The lower door of a delivery robot is a thin plastic shell, curved round the robot's front. This part stiffens it and carries it on two upright rails further back. Datum: centre plane x = 0, the door's boss faces y = 0 (rearward positive), carriage centres z = 0.

- Door: six bosses for 2.9 mm screws at x = 0 and ±110, z = ±80. Its ribs come within 1 mm of the boss plane and follow the corners, to x = ±182.
- Carriages: faces at x = ±179.5, looking outward, centred at y = 107, M3 threads 20 by 20.
- Belt lugs: inside, two M3 screws each at y = 85.4, z = ±8.
- Rubber buffers, 20 mm across, at x = ±188, y = 63, with 486 mm between their faces; the stroke is 290.
- Force: 50 N, possibly against an object at the door's middle.

Yearly need: 1,000.

One band of 1.5 mm galvanised steel runs across the front, round both corners and back to the carriages. It is laser-cut flat with all its holes, and then both corners are rolled to 51 mm outside radius. That keeps it 1 mm clear of the door's ribs all the way round. A welded frame would need a fixture to get the same holes in line.

Its height follows from the buffers: 486 - 290 = 196 mm. It keeps this height to y = 73, so its edges reach right across the buffers, then tapers to 60 mm at the carriages.

An object at the middle of the door loads each leg with 25 N, 85 mm ahead of the lug's screws, or 2.1 N m. The leg stands on edge, 60 by 1.5 mm, so the stress is only about 2.5 MPa, even across the screw holes. Two windows of 84 by 124 mm between the boss screws take out about 0.25 kg that the motor would otherwise lift.

CAD program (build123d, mm):

```python
"""Lower hoop. Here y = 0 is the middle of the robot, and the door's boss faces lie at y = -226; x and z are the brief's."""

import math
from functools import cache
from build123d import *

WALL = 3
HALF_W, HALF_D, CORNER_R = 205, 250, 75
DECK_Z = 276
SILL_TOP = 284
UPPER_DOOR_Z = 580
LOWER_INSET = 15
FINGER_GAP = 26  # left between the open upper door and the sill; ISO 13854 asks for 25
DOOR_BOSS_X, DOOR_BOSS_DZ, DOOR_BOSS_H = 110, 80, 6
BUFFER_AT = (188, -163)
BUFFER_D = 20
THIN = 1.5
M3_CLEAR = 3.4
POST_L = 636
POST_MID = DECK_Z + POST_L / 2
CARRIAGE, CARRIAGE_H, CARRIAGE_HOLES = (45.4, 27), 13, 20  # MGN12H
HOOP_INSET = WALL + DOOR_BOSS_H
BUFFER_SPAN, HOOP_LEG_H, HOOP_WINDOW = 486, 60, (84, 124)
PULLEY_TEETH = 30
BELT_PITCH = 2
PITCH_R = PULLEY_TEETH * BELT_PITCH / (2 * math.pi)
BELT_BACK = 0.38
LUG_REACH = 14
LUG_HOLE = 9.5
LUG_PITCH = 16
MOTOR_X = 70
MOTOR_COLLAR = 9
GEARBOX = (33, 58, 40)
DOORS = {  # inset of the skin, y of rail and cross shaft, way it opens and how far, side of its motor
    "lower": dict(inset=LOWER_INSET, rail_y=-119, shaft_y=-160, way=1, travel=290, motor_side=-1),
    "upper": dict(inset=0, rail_y=-85, shaft_y=-44, way=-1, travel=UPPER_DOOR_Z - SILL_TOP - FINGER_GAP, motor_side=1),
}
for door in DOORS.values():
    door["leg_x"] = HALF_W - door["inset"] - HOOP_INSET - THIN
    door["seat_x"] = door["leg_x"] - CARRIAGE_H
    door["belt_x"] = door["leg_x"] - LUG_REACH
    door["lug_y"] = door["shaft_y"] + door["way"] * (PITCH_R + BELT_BACK)
    door["z"] = POST_MID - door["way"] * door["travel"] / 2
    door["hoop_h"] = BUFFER_SPAN - door["travel"]
    door["motor_x"] = door["motor_side"] * MOTOR_X - GEARBOX[0] - MOTOR_COLLAR / 2
LOWER = DOORS["lower"]
SIDES = (1, -1)


def pair(*points):
    """Each point and its mirror image on the left."""
    return [(side * x, *rest) for x, *rest in points for side in SIDES]


def corners(pitch, centre=(0, 0)):
    return [(centre[0] + i * pitch[0] / 2, centre[1] + j * pitch[1] / 2) for j in SIDES for i in SIDES]


def across_x(points, half=300):
    """A prism along x through points (y, z)."""
    with BuildPart() as prism:
        with BuildSketch(Plane.YZ):
            Polygon(*points, align=None)
        extrude(amount=half, both=True)
    return prism.part


@cache
def column(inset, z0, z1):
    """The body's outline, set in by inset, between two heights."""
    with BuildPart() as body:
        with BuildSketch(Plane.XY.offset(z0)):
            RectangleRounded(2 * (HALF_W - inset), 2 * (HALF_D - inset), CORNER_R - inset)
        extrude(amount=z1 - z0)
    return body.part


@cache
def wrap(inset, thickness, z0, z1, end):
    """A wall across the front and round both corners, back to y = end."""
    with BuildPart() as wall:
        add(column(inset, z0, z1))
        add(column(inset + thickness, z0, z1), mode=Mode.SUBTRACT)
        split(bisect_by=Plane.XZ.offset(-end))
    return wall.part


door = LOWER

lug_hole_y, half = door["lug_y"] + door["way"] * LUG_HOLE, door["hoop_h"] / 2
end, tall = max(door["rail_y"] + CARRIAGE[1] / 2 + 2, lug_hole_y + 6), BUFFER_AT[1] + BUFFER_D / 2
with BuildPart() as band:
    add(wrap(door["inset"] + HOOP_INSET, THIN, -half, half, end))
    outline = [(-HALF_D, half), (tall, half), (door["rail_y"], HOOP_LEG_H / 2), (end, HOOP_LEG_H / 2)]
    add(across_x(outline + [(y, -z) for y, z in outline[::-1]]), mode=Mode.INTERSECT)
    with BuildSketch(Plane.XZ):
        with Locations(*pair((DOOR_BOSS_X / 2, 0))):
            RectangleRounded(*HOOP_WINDOW, 12)
        with GridLocations(DOOR_BOSS_X, 2 * DOOR_BOSS_DZ, 3, 2):
            Circle(M3_CLEAR / 2)
    extrude(amount=HALF_D, mode=Mode.SUBTRACT)
    with BuildSketch(Plane.YZ):
        with Locations(*corners((CARRIAGE_HOLES, CARRIAGE_HOLES), (door["rail_y"], 0)), *[(lug_hole_y, side * LUG_PITCH / 2) for side in SIDES]):
            Circle(M3_CLEAR / 2 + 0.1)
    extrude(amount=HALF_W, both=True, mode=Mode.SUBTRACT)

result = band.part
```
